A ball screw drive hangs under a machine's deck from two of these parts and pushes a pair of pistons upward. 48 a year.

Datum: underside of the deck, midway between the two parts.

- They stand 125 mm to either side.
- Deck: 10 mm thick, with an 11 mm hole over each part.
- Drive plate: upper face 280 mm below the deck, 15 mm thick, with the same holes.
- M10 x 30 screws enter from above and from below.
- A moving yoke passes between the parts; its ends come to 18 mm from each part's axis.
- Peak thrust of the drive: 6 kN, which pulls on both parts equally.
- The ball screw must stay square to the deck.
- Damp air, some wash water.

Each hanger takes 3 kN in tension. Round 304 bar of 25 mm carries that with about 7 MPa even where it is tapped, and stretches by less than 0.01 mm, so the bars add almost nothing to the drive's movement under load. The drive plate bends more than that between them. The M10 screw is the weaker section: 3,000 / 58 mm² = 52 MPa.

The diameter is chosen for the end faces. Round the 11 mm holes, a ring 7 mm wide bears on the deck and on the plate and keeps the bar upright. It also leaves 5.5 mm to the passing yoke.

Both ends are faced to a length of 280 mm. The two lengths must match, because any difference tilts the ball screw. The threads are 28 mm deep. The screws reach 20 mm into the upper one and 15 mm into the lower one, so neither bottoms.

The part in build123d (millimetres):

```python
"""Hanger. The origin is on the bar's axis at its lower end, on the drive plate; z runs up to the deck."""

from build123d import *

X, Y, Z = Vector(1, 0, 0), Vector(0, 1, 0), Vector(0, 0, 1)
ROD, ROD_THREAD = 25, 28  # diameter of the ground bar, and the depth of its M10 threads
DECK_Z, DECK = 950, 10
DRIVE_Z = 660


def at(x, y, z, up=Z, along=None):
    """A place whose z points along up. With up -Y a sketch reads (x, z), with up X (y, z)."""
    return Location(Plane((x, y, z), x_dir=along or (Y if abs(up.X) > 0.9 else X), z_dir=up))


def holes(d, *points):
    with Locations(*points):
        Circle(d / 2, mode=Mode.SUBTRACT)


def drill(d, depth, *places):
    """Holes that go down from the places."""
    with Locations(*places):
        Cylinder(d / 2, depth, align=(Align.CENTER, Align.CENTER, Align.MAX), mode=Mode.SUBTRACT)


def annulus(d, bore=0):
    with BuildSketch(mode=Mode.PRIVATE) as section:
        Circle(d / 2)
        if bore:
            holes(bore, (0, 0))
    return section.sketch


length = DECK_Z - DECK - DRIVE_Z
d = ROD
thread = 10
depth = ROD_THREAD

with BuildPart() as rod:
    extrude(annulus(d), length)
    drill(thread, depth, at(0, 0, length), at(0, 0, 0, -Z))

result = rod.part
```
